Please design the lower half of a shielded data-plug housing. Datum: nose centre x 0, panel face y 0 (y runs back), underside z 0.

- The upper half meets it at z 8.5, stepping to z 15.2 right of x 17.6, ahead of y 27. M2 screws: from above at (±12.5, 50) and (21.6, 12.9), from below at (−20.8, 12.9). At (21.6, 12.9) a 4.2 mm post of the lower half reaches up to z 20.9; at (−20.8, 12.9) one of the upper half reaches down to z 3.1.
- Sliding lock screw at x −25.4, z 5.9: 3 mm thread and waist. Its 6.5 mm collar presses forward at y 27.2 with 400 N; its 3.8 mm shoulder stops at y 24. Another, in the upper half at x 26.6, z 18, needs shutting in.
- The nose, 32.5 × 5.2 mm at z 5.9, has a 35.4 × 8 mm flange, seated at y 3.7 and backed at y 5.9. Behind the flange its insulator runs on, 30.6 × 3 mm, to y 9.5. The potted wire joints, 27 × 4.6 mm, lie from y 17.5 to 27.5 and need a rib under them. Both are centred at z 5.9.
- Cable ferrule, 9.6 mm hexagon, axis z 7.75, y 43 to 53, pulls back with 80 N.
- The boot's 11.4 mm neck leaves at y 58.

Dry rooms; 200,000 a year.

The part must shield, hold a standing 400 N and locate many small pieces, so I die cast it in zinc and plate it with copper and nickel. General walls are 1.2 mm.

Everything is laid in from above, so the seats are open U-shapes that the die can pull. One slide forms the front. The lock screw's rear slot is 3.2 mm wide: it passes the 3 mm waist and stops the 3.8 mm shoulder. The wall there runs from y 24 to 27.2, and its collar seat has no draft, so the collar lands square.

A rib at y 5.9 backs the nose's flange. Behind the ferrule, a 1.2 mm rib with a 9 mm opening takes the cable's pull; another in front leaves 0.4 mm for variation in the ferrule's length.

On the right, the wall steps up under the second lock screw, with tongues that shut it in. The three threads are tapped after plating, so plating can't fill them.

The part in CadQuery (millimetres):

```python
"""Base."""

import cadquery as cq
from math import atan2, cos, radians, sin, tan

HALF, LEFT, RIGHT, TAIL_HALF = 20.25, -28.75, 30.25, 10
RIM_Y = 1.2
FACE_Y = 2.5
BLOCK_Y = 27
LENGTH = 58
SEAM = 8.5
HIGH_UNDER = 13
HIGH_SEAM = 15.2
NECK_TOP = 15.5
HEIGHT = 24
WALL, GAP, OVERRUN, DRAFT, CORE_DRAFT = 1.2, 0.1, 0.5, 1, 2
FIT, SLIP, THRUST = 0.2, 0.05, 3  # room beside cast faces and in their seats, and the walls that the thumbscrews' collars press on
ROOT_R, EDGE_R, CORNER_R, RECESS_R = 0.3, 0.4, 0.8, 2
SHELF = HIGH_UNDER + WALL
INSIDE_Y = FACE_Y + WALL
STEP_X = 17.6
EAR_X = 12.5
EAR_Y = 50
EAR_D = 5.8
POST_Y = 12.9
EARS, HIGH_POST, LOW_POST = [(-EAR_X, EAR_Y), (EAR_X, EAR_Y)], (21.6, POST_Y), (-20.8, POST_Y)
POST_D, SOCKET_D, HEAD_SINK, POST_SINK = 4.2, 7, 1.7, 3.1
SCREW_D, SCREW_L, SCREW_CLEAR, SCREW_RECESS = 2, 6, 2.4, 4.4
TAP_DRILL, TAP_DEPTH, DRILL_DEPTH = 1.6, 5.3, 6
BASE_TAPS = [(*ear, SEAM) for ear in EARS] + [(*HIGH_POST, HEIGHT - POST_SINK)]
NOSE_W = 34.4
NOSE_H = 5.2
NOSE_R = 1.7
NOSE_SLANT = 25
NOSE_Z = SEAM - NOSE_H / 2
FLANGE_W = 35.4
FLANGE_H = 8
DRAW_R = 0.6
BACK_Y = 5.7
NOSE_ROOM = 0.15  # all round the plated shell, which the insulator swells, so that the castings shut on each other
PIP_Z = 3.2
PIP_H = 0.3
CRUSH = 0.1
RIB_X, RIB_Y, SILL = 15.5, BACK_Y + PIP_H - CRUSH, 3.6
POT_W = 27
POT_H = 4.6
POT_RIB_Y = 22
LOW_X, HIGH_X, HIGH_Z = -25.4, 26.6, 18
THREAD_D = 3
WAIST_D = 3
PLAY = 0.3
SEAT_D, SEAT_Y = 6, BLOCK_Y + FIT  # the collar's square seat, on one casting only
THRUST_Y = BLOCK_Y - THRUST
SCREW_SLOTS = [(THREAD_D + PLAY, FACE_Y, WALL), (WAIST_D + FIT, THRUST_Y, THRUST - FIT)]  # the front slot guides, the rear one keeps
CABLE_D, CABLE_Z = 9, NECK_TOP / 2
BOOT_NECK_D = 11.4
CORE_D = 7
FERRULE_AF = 9.6
FERRULE_Y = 43
FERRULE_L = 10
SADDLE_T, BITE = 1.8, 0.05  # the ears' screws draw each casting's saddle into a flat of the ferrule
FERRULE_ROOM = 0.4  # the ferrule lies against its rear stop, and its sawn and crimped length varies toward the front one
FRONT_STOP_Y, STOP_Y = FERRULE_Y - FERRULE_ROOM - WALL, FERRULE_Y + FERRULE_L
CABLE_RIBS = [(FRONT_STOP_Y, FRONT_STOP_Y + WALL), (EAR_Y - SADDLE_T / 2, EAR_Y + SADDLE_T / 2), (STOP_Y, STOP_Y + WALL)]


def run(height, angle=DRAFT):
    """How far a drafted face moves sideways over a height."""
    return height * tan(radians(angle))


def flank(y, inset=0):
    """Half width of the tapered part of the housing."""
    return HALF - (HALF - TAIL_HALF) * (y - BLOCK_Y) / (LENGTH - BLOCK_Y) - inset


def box(x0, x1, y0, y1):
    return [(x0, y0), (x1, y0), (x1, y1), (x0, y1)]


def outline(points):
    """A polygon; a third number rounds that corner."""
    corners = [p[:2] for p in points]
    sketch = cq.Sketch().polygon([*corners, corners[0]])
    for x, y, *radius in points:
        if any(radius):
            sketch = sketch.reset().vertices(cq.selectors.NearestToPointSelector((x, y, 0))).fillet(*radius)
    return sketch.reset()


def grown(plan, by):
    """A convex, counterclockwise plan with its sides moved out. Sharp corners stay sharp, round ones keep their centres."""
    corners = []
    for before, (x, y, *radius), after in zip(plan[-1:] + plan[:-1], plan, plan[1:] + plan[:1]):
        a = atan2(y - before[1], x - before[0])
        b = atan2(after[1] - y, after[0] - x)
        reach, middle = by / cos((b - a) / 2), (a + b) / 2
        corners.append((x + reach * sin(middle), y - reach * cos(middle), radius[0] + by if any(radius) else 0))
    return corners


def upright(plan, z0, z1, lean=0, at=SEAM, foot=0):
    """A block on a plan that is true at the height `at`. Its sides lean in as they rise, or out if lean is negative."""
    wide, narrow = (z1, z0) if lean < 0 else (z0, z1)
    block = (
        cq.Workplane("XY", origin=(0, 0, wide))
        .placeSketch(outline(grown(plan, run(at - wide, lean))))
        .extrude(narrow - wide, taper=abs(lean))
    )
    if foot:
        block = block.faces("<Z").edges().fillet(foot)
    return block


def lengthwise(section, y0, y1):
    """A section in x and z, run from y0 to y1."""
    return cq.Workplane("XZ", origin=(0, y0, 0)).placeSketch(outline(section)).extrude(y0 - y1)


def notch(x, z, width, y, wall=WALL, rise=5):
    """A round-bottomed slot through the wall that begins at y, open upward."""
    half, mouth = width / 2, width / 2 + run(rise, CORE_DRAFT)
    return (
        cq.Workplane("XZ", origin=(x, y - OVERRUN, z))
        .moveTo(-half, 0)
        .threePointArc((0, -half), (half, 0))
        .lineTo(mouth, rise)
        .lineTo(-mouth, rise)
        .close()
        .extrude(-wall - 2 * OVERRUN)
    )


def housing():
    """The low block and the tapered body, whose left flank runs on into the block."""
    inner_y = BLOCK_Y - 5
    low_block = [*box(LEFT, 0, -1, BLOCK_Y)[:3], (LEFT, BLOCK_Y, CORNER_R)]
    body = [(-flank(inner_y), -1), (HALF, -1), (HALF, BLOCK_Y), (flank(LENGTH), LENGTH, CORNER_R),
            (-flank(LENGTH), LENGTH, CORNER_R), (-flank(inner_y), inner_y)]
    return (
        upright(body, 0, SEAM, -DRAFT)
        .union(upright(low_block, 0, SEAM, -DRAFT))
        .faces("<Z").edges().fillet(EDGE_R)
    )


def room_plan(back, radius=0, inset=WALL):
    right = [(HALF - inset, FACE_Y + inset, CORNER_R), (HALF - inset, BLOCK_Y, 0), (flank(back, inset), back, radius)]
    return right + [(-x, y, r) for x, y, r in right[::-1]]


def trough_plan(x0, x1):
    return [(*corner, CORNER_R) for corner in box(x0, x1, INSIDE_Y, THRUST_Y)]


def step():
    """The base's right side, where the seam steps up to the high block. The cover bears on its flank, its top and its back."""
    block = lengthwise([(STEP_X, SEAM), (HALF, SEAM), (HALF + run(HIGH_UNDER - SEAM), HIGH_UNDER, WALL), (RIGHT, HIGH_UNDER),
                        (RIGHT - run(HIGH_SEAM - HIGH_UNDER), HIGH_SEAM), (STEP_X + run(HIGH_SEAM - SEAM, CORE_DRAFT), HIGH_SEAM, CORNER_R)],
                       -1, BLOCK_Y + 1)
    step_back = cq.Plane(origin=(0, BLOCK_Y, SEAM), xDir=(1, 0, 0), normal=(0, 1, run(1)))
    return block.cut(cq.Workplane(step_back).rect(100, 100).extrude(10))


def boss(at, d, end, root, angle=CORE_DRAFT):
    """A round boss, d across at its free end, with draft toward its root."""
    height = abs(root - end)
    return cq.Solid.makeCone(d / 2, d / 2 + run(height, angle), height, cq.Vector(*at, end), cq.Vector(0, 0, root - end))


def collar_seat(x, z, seam):
    """A U-shaped pad without draft, from round a thumbscrew to the seam."""
    half = SEAT_D / 2
    foot = z - half
    return lengthwise([(x - half, seam), (x - half, foot, half - GAP), (x + half, foot, half - GAP), (x + half, seam)], BLOCK_Y - WALL, SEAT_Y)


def slot_tongues(x, z, seam):
    """They reach across the seam and shut a thumbscrew's two slots in the other casting."""
    return [upright(box(x - slot / 2 + GAP, x + slot / 2 - GAP, y, y + wall), seam, z - slot / 2, DRAFT, seam) for slot, y, wall in SCREW_SLOTS]


def screw_hole(at, z):
    """A cored hole, and a recess for the head."""
    hole = cq.Workplane("XY", origin=(*at, z)).circle(SCREW_CLEAR / 2).extrude(SCREW_L / 2, both=True)
    return hole.union(boss(at, SCREW_RECESS, z, z - SCREW_L, 3))


def nose_section():
    """The lower part of the nose's D, about its own middle, run straight up from where it is widest."""
    slant = radians(NOSE_SLANT)
    foot, half = NOSE_W / 2 - run(NOSE_H, NOSE_SLANT), NOSE_H / 2
    side = NOSE_W / 2 + NOSE_R * (1 - (1 + sin(slant)) / cos(slant))
    bend = (side - foot) / tan(slant) - half
    right = [(foot, -half, NOSE_R), (side, bend, NOSE_R), (side, NOSE_H, 0)]
    return right + [(-x, z, r) for x, z, r in right[::-1]]


def nose_seat():
    """The seat of the shell's sleeve, root radius and flange."""
    half_w, half_h = FLANGE_W / 2 + FIT, FLANGE_H / 2 + FIT
    flange = box(-half_w, half_w, NOSE_Z - half_h, NOSE_Z + half_h)
    seat = lengthwise([(*corner, CORNER_R) for corner in flange], INSIDE_Y, INSIDE_Y + WALL + FIT)
    for grow, depth, taper in ((0, WALL + OVERRUN, 0), (DRAW_R, DRAW_R, 45)):
        seat = seat.union(
            cq.Workplane("XZ", origin=(0, INSIDE_Y, NOSE_Z))
            .placeSketch(outline(grown(nose_section(), grow + NOSE_ROOM)))
            .extrude(depth, taper=taper)
        )
    return seat


def cable_seats():
    """The ferrule's saddle and two square stops, and the boot's seat."""
    corner = (FERRULE_AF / 2 + SLIP) / cos(radians(30))
    saddle = [(corner / 2, CABLE_Z - (FERRULE_AF / 2 - BITE), CORNER_R), (corner, CABLE_Z, 0), (corner, CABLE_Z + 1, 0)]
    return [lengthwise(saddle + [(-x, z, r) for x, z, r in saddle[::-1]], FRONT_STOP_Y + WALL, STOP_Y),
            *[notch(0, CABLE_Z, d, y, rise=1) for d, y in ((CORE_D + FIT, FRONT_STOP_Y), (CABLE_D, STOP_Y), (BOOT_NECK_D, LENGTH - WALL))]]


def base_room():
    """The room in the tub, less the ribs behind the insulator and under the potting, the cable ribs and the screw bosses."""
    room = upright(room_plan(LENGTH - WALL, CORNER_R), WALL, HIGH_SEAM, -CORE_DRAFT)
    room = room.cut(
        upright(box(-HALF, HALF, RIB_Y, RIB_Y + WALL), WALL, SEAM, DRAFT, NOSE_Z - PIP_Z)
        .cut(upright(box(-RIB_X, RIB_X, 0, BLOCK_Y), SILL, SEAM, -CORE_DRAFT, SILL))
    )
    for span in CABLE_RIBS:
        room = room.cut(upright(box(-HALF, HALF, *span), WALL, SEAM, CORE_DRAFT))
    for ear in EARS:
        room = room.cut(boss(ear, EAR_D, SEAM, WALL))
    room = room.cut(boss(LOW_POST, SOCKET_D, SEAM, WALL))
    room = room.cut(upright(box(-POT_W / 2, POT_W / 2, POT_RIB_Y, POT_RIB_Y + WALL), WALL, NOSE_Z - POT_H / 2, CORE_DRAFT, NOSE_Z))
    return room.faces("<Z").edges().fillet(ROOT_R)


def base_casting():
    # tub, with the low thumbscrew's trough on its left and the floor of the high block on its right
    base = housing().union(step())
    for ear in EARS:
        base = base.union(cq.Solid.makeCone(EAR_D / 2 - run(SEAM), EAR_D / 2, SEAM, cq.Vector(*ear, 0)))
    base = (
        base.cut(base_room())
        .cut(upright(trough_plan(LEFT + WALL, -HALF), WALL, SEAM, -CORE_DRAFT, foot=EDGE_R))
        .cut(upright(trough_plan(HALF, RIGHT - WALL), SHELF, HIGH_SEAM, -CORE_DRAFT, HIGH_SEAM, EDGE_R))
    )
    # post for the screw in the high block, and socket for the cover's post in the low block
    base = (
        base.union(boss(HIGH_POST, POST_D, HEIGHT - POST_SINK, SHELF))
        .union(boss(LOW_POST, SOCKET_D, POST_SINK, WALL))
        .cut(boss(LOW_POST, POST_D + FIT, POST_SINK, SEAM))
        .cut(screw_hole(LOW_POST, HEAD_SINK))
    )
    # the low thumbscrew's seat and slots, and the tongues that shut the high one's
    base = base.union(collar_seat(LOW_X, NOSE_Z, SEAM))
    for tongue in slot_tongues(HIGH_X, HIGH_Z, HIGH_SEAM):
        base = base.union(tongue)
    for slot in SCREW_SLOTS:
        base = base.cut(notch(LOW_X, NOSE_Z, *slot))
    # front recess, side rims and bottom lip; openings for nose and cable
    base = (
        base.cut(lengthwise([(LEFT + WALL, HEIGHT), (LEFT + WALL, WALL), (HALF - WALL, WALL), (HALF - WALL, SHELF, RECESS_R),
                             (RIGHT - WALL, SHELF), (RIGHT - WALL, HEIGHT)], -2, FACE_Y))
        .cut(upright(box(LEFT - 1, RIGHT + 1, -2, RIM_Y), WALL, HEIGHT))
        .cut(upright(box(LEFT - 1, RIGHT + 1, -2, 0), -1, HEIGHT))
        .cut(nose_seat())
    )
    for seat in cable_seats():
        base = base.cut(seat)
    return base


result = (
    cq.Workplane(obj=base_casting().val())
    .pushPoints(BASE_TAPS).hole(SCREW_D, TAP_DEPTH)
    .pushPoints(BASE_TAPS).hole(TAP_DRILL, DRILL_DEPTH)
)
```
